We need the foot for a 310 g waterproof tabletop robot that stands on three legs. It must grip a wet worktop and not mark it.

Heights are from the table. Each leg ends in a flat round face, 11.1 mm across, which should stand 0.9 mm up. In its middle is a hole that widens upward, from 6.55 mm at the face to 7.28 mm at a height of 3.5 mm. Keep below 3.6 mm in there, because a weld lies above. In two of the legs the hole also leads to a screw, so a repairer must be able to pull the foot out and put it back without tools or glue.

A tap on the robot's head can put 15 N on one foot. Expect splashes, soap and rinsing. We use 60,000 a year.

Grip on a wet surface and removal without glue both point to silicone, compression moulded. The mould parts at the sole's upper edge and the stem strips out.

The sole is 10 mm across, inside the leg's 11.1 mm face, and 0.9 mm thick to set the standing height. A 0.6 mm radius rounds its lower edge. About 27 mm² of it lies directly between leg and table, so 15 N gives 0.55 MPa.

The stem holds the pad. It widens upward like its hole, from 7.15 to 7.5 mm, and is 0.6 mm oversize at the neck. The pad therefore dovetails as well as grips. A 0.7 mm chamfer brings the tip down to 6.2 mm, which enters the 6.55 mm mouth. A blind core of 3.4 mm lets the stem fold inward on its way through. The stem ends at 3.5 mm, just under the weld.

The part in CadQuery (millimetres):

```python
"""Foot pad."""

import math
import cadquery as cq


def tan(degrees):
    return math.tan(math.radians(degrees))


PULL_TILT = 7  # degrees; with DRAFT added, the slope of the wall of the leg's hole
DRAFT = 1
FOOT_HOLE_D = 6.3
PAD_D, PAD_T, PAD_STEM_H, PAD_GRIP, PAD_CORE_D = 10, 0.9, 2.6, 0.6, 3.4

neck = FOOT_HOLE_D + 2 * PAD_T * tan(PULL_TILT + DRAFT) + PAD_GRIP

pad = (
    cq.Workplane("XY")
    .circle(PAD_D / 2)
    .extrude(PAD_T)
    .faces("<Z")
    .edges()
    .fillet(0.6)
)

# the stem widens upward in the leg's hole
stem = (
    cq.Workplane("XY", origin=(0, 0, PAD_T))
    .circle(neck / 2)
    .extrude(PAD_STEM_H, taper=-(PULL_TILT - 2))
)
pad = pad.union(stem).faces(">Z").edges().chamfer(0.7)

core = (
    cq.Workplane("XY", origin=(0, 0, PAD_T + 0.4))
    .circle(PAD_CORE_D / 2)
    .extrude(PAD_STEM_H - 0.4, taper=-DRAFT)
)

result = pad.cut(core)
```
